- Lifts the dust bin out of a floor robot, then folds flat so that a lid can close over it.
- Datum: the pivot axis; x sideways, y along the folded handle, z up.
- Bin cover: flat top at z -2.8 mm, with two lugs from x 37.3 to 40.9 mm on each side, bored 2.1 mm on the axis.
- Pins: 2 mm steel with a knurl, 8 mm long, one to each side; they must stay in the handle and turn in the lugs.
- Closed lid: underside at z 3.9 mm.
- It swings 175 degrees from lying flat.
- Load: bin with dust 0.22 kg; allow a 10 N tug when it sticks.
- Room for two or three fingers. 60,000 a year.

Only 6.7 mm lies between cover and lid, so the handle is a flat bow 3 mm thick. Its eyes, 5 mm across, are the tallest part and leave 1.4 mm under the lid and 0.3 mm over the cover.

I mould it in ABS. The bow is 5.5 mm wide with an inside radius of 31.5 mm, which gives an opening 63 mm wide and 35 mm deep for the fingers. A 10 N tug in the middle of the 68 mm span bends it with about 171 N mm at most. Over a section modulus of 3 x 5.5² / 6 = 15 mm³ that is 11 MPa, well within ABS.

The eyes are bored 1.98 mm, so the knurled pins press in and turn in the looser lugs, with 0.3 mm of side play. A small foot under the far end rests on the cover and holds the bow 1.3 mm above it, so a fingernail gets under.

The model, in build123d:

```python
"""Bin handle."""

from functools import cache
from build123d import *

DRAFT = 0.6
PIN_TIGHT = 1.98
SIDES = (1, -1)  # left, right
BIN_X = 55
BIN_TOP = 67
BIN_WALL = 1.8
HANDLE_X = 35
HANDLE_Z = 71.6


def rect(x0, x1, y0, y1, radius=0):
    with BuildSketch() as sketch:
        with Locations(((x0 + x1) / 2, (y0 + y1) / 2)):
            RectangleRounded(x1 - x0, y1 - y0, radius) if radius else Rectangle(x1 - x0, y1 - y0)
    return sketch.sketch


def discs(diameter, *centres):
    with BuildSketch() as sketch:
        with Locations(*(centres or [(0, 0)])):
            Circle(diameter / 2)
    return sketch.sketch


def merged(*shapes):
    with BuildSketch() as sketch:
        add(shapes)
    return sketch.sketch


def both(shape):
    """The shape and its mirror image on the robot's other side."""
    return merged(shape, shape.mirror(Plane.YZ))


def prism(sketch, z0, z1, draft=DRAFT, on=Plane.XY):
    """Solids that have the sketch's size at z0 and narrow toward z1."""
    solids = []
    for face in sketch.faces():
        solid = Solid.extrude(Pos(0, 0, z0) * face, (0, 0, z1 - z0))
        if draft:
            flanks = [f for f in solid.faces() if abs(f.normal_at().Z) < 0.5]
            solid = solid.draft(flanks, Plane((0, 0, z0), z_dir=(0, 0, z1 - z0)), draft)
        solids.append(on * solid)
    return Part() + solids


def pad(sketch, z0, z1, draft=DRAFT, on=Plane.XY):
    add(prism(sketch, z0, z1, draft, on))


def pocket(sketch, z0, z1, draft=DRAFT, on=Plane.XY):
    add(prism(sketch, z0, z1, draft, on), mode=Mode.SUBTRACT)


def hole(diameter, centres, z0, z1, on=Plane.XY):
    pocket(discs(diameter, *centres), z0, z1, 0, on)


@cache
def make_bin_handle():
    """A bail that lies on the cover; its origin is on its pivot."""
    bail = (discs(2 * HANDLE_X + 4, (0, 4)) - discs(2 * HANDLE_X - 7, (0, 4))) & rect(-50, 50, 4, 50)
    with BuildPart() as part:
        pad(bail + both(rect(HANDLE_X - 3.5, HANDLE_X + 2, 0, 4)), -1.5, 1.5, 0)
        for side in SIDES:
            pad(discs(5), side * (HANDLE_X - 3.5), side * (HANDLE_X + 2), 0, Plane.YZ)
        pad(rect(-4, 4, HANDLE_X + 2.6, HANDLE_X + 4.6), 0, BIN_TOP + BIN_WALL - HANDLE_Z, 0)  # it rests on this
        hole(PIN_TIGHT, [(0, 0)], -BIN_X, BIN_X, Plane.YZ)
    return part.part


result = make_bin_handle()
```
